This bell crank rides on a robot's left elbow and passes a fixed angle from one rod to the next, so that the tool stays level. Datum: the elbow axis at the arm's mid-plane; outward is to the left. The elbow shaft is 17 mm and runs in two 6003-2RS C3 bearings, 35 mm outside and 10 mm wide, which sit in the crank. All of this turns inside a fork 36 mm wide. The rods end in eyes of 12 mm bore, with rings 16 mm wide and heads 31 mm across, both centred on the mid-plane. One pivot lies 52 mm outward and 90 mm up, the other 52 mm outward and 30 mm down. The eyes go on from the rear, on pins held by the crank. In an end-stop hit the lower rod carries up to 2.1 kN, and the upper rod balances it. 100 a year, in a dry hall.

Two rods pull at the mid-plane, so I put the bearings 12 mm either side of it, and the rods then don't tilt them. The hub is 45 mm across and 34 mm wide, with 1 mm to each cheek of the fork. Each bearing has a circlip behind it. The front seat is a press fit, and its ring is pressed home on the circlip. The rear one is slightly wider, so that its ring can slide and be bonded without load across the balls.

The legs can't lie at the mid-plane, because the eyes are there. They form one 8 mm plate flush with the hub's front face, and the pins stand out behind it. Round each 12 mm pin hole an 18 mm boss, 1 mm proud, gives the eye's ring a flat seat and holds it clear of the plate.

The outline runs in tangents round 12.5 mm tips, with hollows of 10 and 25 mm radius in the inner corners. At this number it is milled from 7075, then tumbled and anodised.

The part in FreeCAD (millimetres):

```python
"""Left crank."""

import math
import FreeCAD as App
import Part
from FreeCAD import Vector

upper_pivot = (52, 90)  # outward and up, from the elbow axis
lower_pivot = (52, -30)  # outward and up, from the elbow axis
LEFT, RIGHT = SIDES = (-1, 1)
lead_in = 0.5
bearing_fit = 0.02
slip_fit = 0.02
bearing_d = 35
bearing_width = 10
bearing_seat = bearing_d - bearing_fit  # N7: takes 4 to 9 of the 11 to 25 microns of clearance
sliding_seat, bearing_float = bearing_d + slip_fit, 0.3  # H7, and the room behind its ring
crank_sliding = -1
groove_d, groove_width, circlip_t = 37, 1.6, 1.5
small_eye = dict(bore=12, ring=16, ball=22.2, head=31, width=12, neck=16, shank=17.5, collar=22, collar_length=6.5, flats=19, reach=50, thread_depth=22)
arm_tip_r = 22.5
crank_tip_r = 12.5
crank_outline = [(0, 0, arm_tip_r), (*lower_pivot, crank_tip_r), (45, 0, -10), (28, 37, 30), (*upper_pivot, crank_tip_r), (3.5, 58, -25)]
crank_width, crank_plate, crank_boss_d = 34, 8, 18
UP, DOWN = Vector(0, 0, 1), Vector(0, 0, -1)


def outline_round(circles):
    """Straight tangents and arcs, anticlockwise round the circles (x, y, radius)."""
    following_circles = circles[1:] + circles[:1]
    runs = []
    for (x0, y0, r0), (x1, y1, r1) in zip(circles, following_circles):
        a, b = Vector(x0, y0, 0), Vector(x1, y1, 0)
        turn = App.Rotation(UP, math.degrees(math.asin((r0 - r1) / (b - a).Length)))
        way = turn.multVec((b - a).normalize())
        out = Vector(way.y, -way.x, 0)
        runs.append((a + out * r0, b + out * r1, out))
    edges = []
    for (start, end, out), (following, _, next_out), (x, y, r) in zip(runs, runs[1:] + runs[:1], following_circles):
        middle = Vector(x, y, 0) + (out + next_out).normalize() * r
        edges.append(Part.LineSegment(start, end).toShape())
        edges.append(Part.Arc(end, middle, following).toShape())
    return Part.Face(Part.Wire(edges))


def bore(diameter, depth, origin, out=UP):
    return Part.makeCylinder(diameter / 2, depth, origin, out * -1)


def mouth(diameter, origin, out=UP):
    """The lead-in of a bore."""
    return Part.makeCone(diameter / 2 + lead_in, diameter / 2, lead_in, origin, out * -1)


def clip_depth(way, sliding):
    """From a face to the wall of the groove that its circlip bears on."""
    return bearing_width + circlip_t + bearing_float * (way == sliding)


def bearing_seats(x, width, sliding):
    """A through bore with a circlip groove behind the bearing at each end; the sliding end is a little wider."""
    cuts = [bore(bearing_seat, width, Vector(x, 0, width / 2))]
    for way in SIDES:
        origin, out = Vector(x, 0, way * width / 2), Vector(0, 0, way)
        if way == sliding:
            cuts.append(bore(sliding_seat, bearing_width + 1, origin, out))
        cuts.append(mouth(sliding_seat if way == sliding else bearing_seat, origin, out))
        groove = origin + out * (groove_width - clip_depth(way, sliding))
        cuts.append(bore(groove_d, groove_width, groove, out))
    return cuts


def crank_profile(side):
    return outline_round([(side * x, y, r) for x, y, r in crank_outline][::side])


side = LEFT

face = crank_width / 2
plate = crank_profile(side).translated(Vector(0, 0, face - crank_plate)).extrude(Vector(0, 0, crank_plate))
bosses = [Part.makeCylinder(arm_tip_r, crank_width - crank_plate, Vector(0, 0, face - crank_plate), DOWN)]
cuts = []
for x, y in (upper_pivot, lower_pivot):
    pivot = Vector(side * x, y, face)
    bosses.append(Part.makeCylinder(crank_boss_d / 2, face - small_eye["ring"] / 2, pivot, DOWN))
    cuts.append(bore(small_eye["bore"], face, pivot))
    cuts.append(mouth(small_eye["bore"], pivot))
cuts += bearing_seats(0, crank_width, crank_sliding)

crank = plate.multiFuse(bosses).removeSplitter()
for cutter in cuts:
    crank = crank.cut(cutter)

result = crank.removeSplitter()
Part.show(result)
```
